- Closes the metal tray of a solar microinverter that hangs outdoors, -40 to 65 °C, IP67.
- Datum: centre of the tray's flat rim, 261 x 180 mm with 14 mm corners.
- A round silicone cord lies 8.3 mm in from the rim's edge and stands 0.5 mm proud; the cover must press it down until it meets the rim.
- The tray has M3 threads at (±126, -66, -24, 28.5 and 76) and at (0 and ±78.5, ±86). It is earthed, and a serrated lock washer lies under each screw's head.
- Parts inside reach to 1 mm below the rim, and a 0.25 mm insulating film lies against the cover.
- Once the tray is shut, 0.62 litres of potting go in at (95, 64.5) while air leaves at (-111, -70.5). Stick-on patches, 25 and 15 mm across, then close these two places to water; the smaller one still lets air through.
- Room outside the rim: 6 mm, without screw heads.
- Needed: 300,000 a year.

With parts 1 mm below the rim and a film between, there is no room for ribs pressed inwards, and the cover is a flat plate. It is blanked and pierced from 2 mm aluminium 5052-H32, anodised against the weather, and weighs 261 x 180 x 2 mm x 2.7 g/cm³ = 0.25 kg. Anodising insulates, so the serrated washers must bite through it: they and the screws earth the cover, which lies over mains parts.

The outline follows the rim, with the same 14 mm corners. Fourteen 3.4 mm holes give the M3 screws 0.4 mm of play, enough to take up small errors between the two hole patterns. The holes nearest the edge still leave 2.3 mm of metal, more than the sheet's thickness.

Potting enters by a 14 mm hole, and air leaves by a 5 mm one near the opposite corner, so the fill front drives the air across the tray. The patches keep a ring of adhesive 5.5 mm wide round the first hole and 5 mm round the second.

CAD program (build123d, mm):

```python
"""Cover."""

from build123d import *

WIDTH = 261
HEIGHT = 180
CORNER = 14
COVER_T = 2
SIDE_SCREWS = [(s * 126, y) for s in (-1, 1) for y in (-66, -24, 28.5, 76)]
FOOT_SCREWS, HANDLE_SCREWS = ([(x, s * 86) for x in (-78.5, 0, 78.5)] for s in (-1, 1))  # along the lower edge, and along the upper one, where the tray has its handle
COVER_SCREWS = SIDE_SCREWS + FOOT_SCREWS + HANDLE_SCREWS
SCREW_HOLE = 3.4
FILL = (95, 64.5)
FILL_D = 14
VENT = (-111, -70.5)
VENT_D = 5


def outline(inset):
    return RectangleRounded(WIDTH - 2 * inset, HEIGHT - 2 * inset, CORNER - inset)


with BuildPart() as part:
    with BuildSketch():
        outline(0)
    extrude(amount=COVER_T)
    with Locations(*COVER_SCREWS):
        Hole(SCREW_HOLE / 2)
    for place, d in ((FILL, FILL_D), (VENT, VENT_D)):  # potting goes in and air comes out
        with Locations(place):
            Hole(d / 2)

result = part.part
```
